This part clamps a 125 mm cup wheel against the hub on a grinder's motor shaft, and comes off at each wheel change. The datum is its contact plane on the wheel's card blotter: the hub, which bears on the wheel's other side on a ring 42 to 54 mm in diameter, ends 1 mm below that plane, with three M4 threads on a 25 mm circle and an 18.5 mm recess in which an 8.5 mm screw head rises to 4.5 mm below the plane, and the wheel's hollow offers a flat floor 62 mm across and 37 mm deep. It runs at 2,800 rpm in either direction with up to 3.4 N·m, must still clamp when thin webs or settled blotters let it sink 2 mm, and is needed 300 times a year.

A brittle wheel must be squeezed between equal rings, or it bends. The flange is therefore 54 mm across and relieved 1.5 mm deep inside 42 mm, to match the hub.

Because the wheel runs both ways, a single central nut could work loose. Three M4 screws can't be undone by the wheel's drag. At the ring's mean radius of 24 mm, 3.4 N·m is 142 N; with two faces and a friction of 0.2 that takes about 355 N of clamping, or 120 N a screw. Their seats are 4.5 mm deep.

An 18.48 mm pilot, 4 mm proud of the bearing ring, centres the flange in the hub's recess. Its end is hollowed 9.5 x 3 mm. Without that it would land on the screw head after sinking 0.5 mm, and stop clamping.

It is turned from C45, with pilot and bearing face in one chucking so that they run true, and blackened.

The model, in FreeCAD:

```python
"""Wheel flange. Relieved like the hub, so that it bears on the same ring; its pilot centres it in the hub's recess."""

import math

import FreeCAD as App
import Part
from FreeCAD import Vector

Z = Vector(0, 0, 1)
ORIGIN = Vector(0, 0, 0)
SLIP = 0.02
CLEARANCE = {2.5: 2.9, 3: 3.4, 4: 4.5, 5: 5.5, 6: 6.6, 8: 9, 10: 11, 12: 13}
COUNTERBORE = {4: 8, 5: 9.5, 6: 11, 8: 14}
HUB_FLANGE_D = 54
FLANGE_T = 10
FLANGE_SCREW_R = 12.5
FLANGE_SINK = 4.5
FLANGE_RELIEF, HUB_RECESS, FLANGE_PILOT = (42, 1.5), 18.5, 4  # hub and flange bear on equal rings
PILOT_HOLLOW = (COUNTERBORE[5], 3)  # it clears the hub screw's head, so that the flange bears on the wheel alone


def polar(radius, angle):
    return radius * math.cos(math.radians(angle)), radius * math.sin(math.radians(angle))


def drill(shape, d, places, way, depth):
    return shape.cut([Part.makeCylinder(d / 2, depth, Vector(*at), way) for at in places])


def counterbore(shape, d, places, way, sink, through):
    shape = drill(shape, CLEARANCE[d], places, way, through)
    return drill(shape, COUNTERBORE[d], places, way, sink)


def turned(points):
    """A profile of (radius, height), revolved about Z."""
    corners = [Vector(radius, 0, height) for radius, height in points]
    profile = Part.Face(Part.makePolygon(corners + corners[:1]))
    return profile.revolve(ORIGIN, Z, 360)


def flange_screw_places():
    return [polar(FLANGE_SCREW_R, 30 + 120 * k) for k in range(3)]


r, pilot, (ring, relief) = HUB_FLANGE_D / 2, (HUB_RECESS - SLIP) / 2, FLANGE_RELIEF
flange = turned([
    (0, -FLANGE_PILOT),
    (pilot - 0.5, -FLANGE_PILOT),
    (pilot, 0.5 - FLANGE_PILOT),
    (pilot, relief),
    (ring / 2, relief),
    (ring / 2, 0),
    (r, 0),
    (r, FLANGE_T - 2),
    (r - 2, FLANGE_T),
    (0, FLANGE_T),
])
flange = drill(flange, PILOT_HOLLOW[0], [(0, 0, -FLANGE_PILOT)], Z, PILOT_HOLLOW[1])
flange = counterbore(flange, 4, [(*at, FLANGE_T) for at in flange_screw_places()], -Z, FLANGE_SINK, FLANGE_T)

result = flange
Part.show(result)
```
